On the side of the robot's turret a belt links the base motor to a level pinion shaft. I need the case that holds the motor up and encloses the belt.

Take the shaft's axis at the turret's flat face as zero. The face has M8 threads at ±42 mm across and ±22 mm up and down. A seal ring of 62 mm diameter, true to the shaft, stands 4 mm out of it.

The belt is 20 mm wide, and its middle runs 19 mm from the face. Both pulleys are 60 mm over their flanges, 112 mm apart, the motor's above. The motor is 160 mm square and weighs 17 kg. It hangs on a 12 mm plate that must slide 2 mm down and 4 mm up to tension the belt. A tensioner sits on top.

The lower arm sweeps just behind the face's plane, so nothing may stand back past it. A fixed pin passes 41 mm below the shaft. Fitters must be able to feel the belt. 300 a year.

A single milled block of 6061, 104 x 261 x 32 mm, is both bracket and belt guard. It needs no pattern, and all its faces come true to each other.

It centres on the seal ring by a 62 mm seat, 4 mm deep, so the pulley's housing is true to the shaft. Four M8 screws with sunk heads hold it. The belt runs in a pocket 66 mm wide and 26 mm deep, which leaves 3 mm beside the pulleys and a 6 mm floor toward the turret.

The motor plate's four M8 threads have to clear the motor's body. Two lie level with the shaft, below the motor. Two lie 205 mm up, just above the motor's top even when it is drawn up by 4 mm. That sets the height. The lower end stops 39 mm under the shaft, 2 mm above the fixed pin.

Two M6 threads on top take the tensioner. A 20 mm hole in each side lets a finger or a gauge reach the belt. A rubber plug shuts each hole, and comes out only with the robot switched off.

CAD program (build123d, mm):

```python
"""J1 belt case. y points up, and the shaft's axis lies at x = 0, y = 215; z = 0 is the face toward the motor plate, and z = 32 the face on the turret."""

import math
from typing import NamedTuple
from build123d import *

X, Y, Z = Vector(1, 0, 0), Vector(0, 1, 0), Vector(0, 0, 1)
PITCH = {3: 0.5, 4: 0.7, 5: 0.8, 6: 1, 8: 1.25, 10: 1.5, 12: 1.75, 16: 2}
CLEARANCE = {3: 3.4, 4: 4.5, 5: 5.5, 6: 6.6, 8: 9, 10: 11, 12: 13.5, 16: 17.5}
COUNTERBORE = {4: 8, 5: 10, 6: 11, 8: 15, 10: 18, 12: 20, 16: 34}
LEAD_IN = 0.5


class Holes(NamedTuple):
    """A pattern of holes. at: their mouths; way: out of the metal; kind: drill, ream or tap; head: counterbore, diameter and depth; point: a blind hole ends in the drill's."""
    at: list
    way: Vector
    d: float
    depth: float
    kind: str = "drill"
    through: bool = True
    head: tuple = (0, 0)
    pitch: float = 0
    point: bool = False


class Cut(NamedTuple):
    """A milled face, pocket or bore: the outline round these circles (centre on the floor, radius), from the floor along way.
    cored: the diameter that is open already; fit: a seat of H7 with a lead-in; through: it has no floor."""
    circles: list
    way: Vector
    depth: float
    cored: float = 0
    fit: bool = False
    through: bool = False


def facing(at, way):
    return Plane(origin=at, x_dir=Y if abs(way.X) > 0.9 else X, z_dir=way)


def spots(at, way, places):
    return [facing(at, way).from_local_coords((u, v, 0)) for u, v in places]


def corners(u, v):
    return [(u, v), (-u, v), (-u, -v), (u, -v)]


def clear(at, way, m, depth, sunk=0):
    return Holes(at, way, CLEARANCE[m], depth, head=(COUNTERBORE[m], sunk) if sunk else (0, 0))


def tapped(at, way, m, depth, through=False, pitch=0, head=(0, 0)):
    return Holes(at, way, m, depth, "tap", through, head, pitch or PITCH[m])


def bore(floor, way, d, depth, cored=0, fit=False, through=False):
    return Cut([(Vector(floor), d / 2)], way, depth, cored, fit, through)


def slot(a, b, way, d, depth, through=False):
    return Cut([(Vector(a), d / 2), (Vector(b), d / 2)], way, depth, through=through)


def flat_circles(cut):
    """The plane of a cut's floor, and its circles in that plane, anticlockwise."""
    plane = facing(cut.circles[0][0], cut.way)
    flat = [(*tuple(plane.to_local_coords(p))[:2], r) for p, r in cut.circles]
    area = sum(a[0] * b[1] - a[1] * b[0] for a, b in zip(flat, flat[1:] + flat[:1]))
    return plane, flat if area >= 0 else flat[::-1]


def wraps(circles):
    """A line drawn taut round circles (u, v, r), anticlockwise; a negative r is hollow. For each: the angles of the normal where it arrives and leaves."""
    leave = [math.atan2(b[1] - a[1], b[0] - a[0]) - math.acos((a[2] - b[2]) / math.dist(a[:2], b[:2])) for a, b in zip(circles, circles[1:] + circles[:1])]
    return [(a, a + (b - a) % math.tau if c[2] > 0 else a - (a - b) % math.tau) for c, a, b in zip(circles, leave[-1:] + leave, leave)]


def outline(circles, plane=Plane.XY, grow=0):
    """That line as a face on a plane, grown all round."""
    circles = [(u, v, r + grow) for u, v, r in circles]
    if len(circles) == 1:
        u, v, r = circles[0]
        return Face(Wire.make_circle(r, plane.shift_origin(plane.from_local_coords((u, v, 0)))))
    arcs = [[plane.from_local_coords((u + r * math.cos(t), v + r * math.sin(t), 0)) for t in (a, (a + b) / 2, b)] for (u, v, r), (a, b) in zip(circles, wraps(circles))]
    return Face(Wire([e for arc, after in zip(arcs, arcs[1:] + arcs[:1]) for e in (Edge.make_three_point_arc(*arc), Edge.make_line(arc[2], after[0]))]))


def oblong(w, h, r, u=0, v=0):
    return [(u + a, v + b, r) for a, b in corners(w / 2 - r, h / 2 - r)]


def spun(profile, plane=Plane.XY):
    """The profile [(r, z), ...] turned about the plane's normal."""
    return Solid.revolve(Face(Wire.make_polygon([plane.from_local_coords((r, 0, z)) for r, z in profile])), 360, Axis(plane.origin, plane.z_dir))


def cutters(cuts):
    """What milled faces, pockets and bores take away."""
    for cut in cuts:
        plane, circles = flat_circles(cut)
        if cut.fit:
            r = circles[0][2]
            yield spun([(0, 0), (r, 0), (r, cut.depth - LEAD_IN), (r + LEAD_IN, cut.depth), (0, cut.depth)], plane)
        else:
            yield Solid.extrude(outline(circles, plane), cut.way * cut.depth)


def drills(holes):
    """What a pattern of holes takes away. A blind thread is drilled three pitches deeper."""
    r, (head, sunk) = holes.d / 2, holes.head
    profile = [(head / 2, 0), (head / 2, -sunk), (r, -sunk)] if head else [(r, 0)]
    profile += [(r, -holes.depth)]
    if holes.kind == "tap" and not holes.through:
        core = r - holes.pitch / 2
        profile += [(core, -holes.depth), (core, -holes.depth - 3 * holes.pitch)]
    drill = spun([(0, 0), *profile, (0, profile[-1][1] - 0.3 * holes.d * holes.point)])
    return [drill.moved(facing(p, holes.way).location) for p in holes.at]


PINION_Z = 215
J1_BELT = (8, 20, 50, 22, 22)  # pitch, width, teeth, teeth of the driven pulley and of the motor's
CASE_W, CASE_T, CASE_FLOOR, MOTOR_PLATE_T = 104, 32, 6, 12


def pitch_radii(belt):
    return [belt[0] * teeth / math.tau for teeth in belt[3:]]


def belt_centres(belt):
    (first, second), free = pitch_radii(belt), belt[0] * (belt[2] - sum(belt[3:]) / 2)
    return (free + math.sqrt(free**2 - 8 * (first - second) ** 2)) / 4


J1_MOTOR_Z = PINION_Z + belt_centres(J1_BELT)
CASE_BOLTS = corners(42, 22)
CASE_BOTTOM, CASE_TOP, CASE_POCKET = PINION_Z - 39, J1_MOTOR_Z + 110, 66
PLATE_BOLTS = [(side * y, z) for y, z in ((43, PINION_Z), (32, CASE_TOP - 17)) for side in (-1, 1)]
TENSIONER_SCREWS = [(CASE_T / 2, -12), (CASE_T / 2, 12), (-MOTOR_PLATE_T / 2, 0)]


def cut_sheet(circles, windows, thickness):
    with BuildPart() as piece:
        extrude(outline(circles), amount=thickness, dir=Z)
        for window in windows:
            extrude(outline(window), amount=thickness, dir=Z, mode=Mode.SUBTRACT)
    return piece.part


CASE_OUTLINE = oblong(CASE_W, CASE_TOP - CASE_BOTTOM, 10, 0, (CASE_TOP + CASE_BOTTOM) / 2)  # z = 0 lies at the motor plate
SIGHT_D, SIGHTS = 20, [facing((side * CASE_W / 2, (PINION_Z + J1_MOTOR_Z) / 2, CASE_T / 2 - 2), X * side) for side in (1, -1)]  # a finger guides the belt through these, and a gauge tries it
CASE_CUTS = {
    "belt room": slot((0, PINION_Z, CASE_T - CASE_FLOOR), (0, J1_MOTOR_Z + 44, CASE_T - CASE_FLOOR), -Z, CASE_POCKET, CASE_T - CASE_FLOOR),
    "seal ring seat": bore((0, PINION_Z, CASE_T - 4), Z, 62, 4, fit=True),
    "shaft way": bore((0, PINION_Z, CASE_T - CASE_FLOOR), Z, 50, CASE_FLOOR - 4, through=True)}
CASE_HOLES = {
    "turret": clear(spots((0, PINION_Z, 0), -Z, CASE_BOLTS), -Z, 8, CASE_T, sunk=12),
    "plate": tapped([Vector(y, z, 0) for y, z in PLATE_BOLTS], -Z, 8, 18),
    "tensioner": tapped([Vector(v, CASE_TOP, u) for u, v in TENSIONER_SCREWS[:2]], Y, 6, 14),
    **{f"sight {k}": Holes([p.origin], p.z_dir, SIGHT_D, (CASE_W - CASE_POCKET) / 2) for k, p in enumerate(SIGHTS)}}
blank = cut_sheet(CASE_OUTLINE, [], CASE_T)
cuts = CASE_CUTS
holes = CASE_HOLES

with BuildPart() as piece:
    add(blank)
    for cutter in cutters((cuts or {}).values()):
        add(cutter, mode=Mode.SUBTRACT)
    for pattern in (holes or {}).values():
        add(drills(pattern), mode=Mode.SUBTRACT)

result = piece.part
```
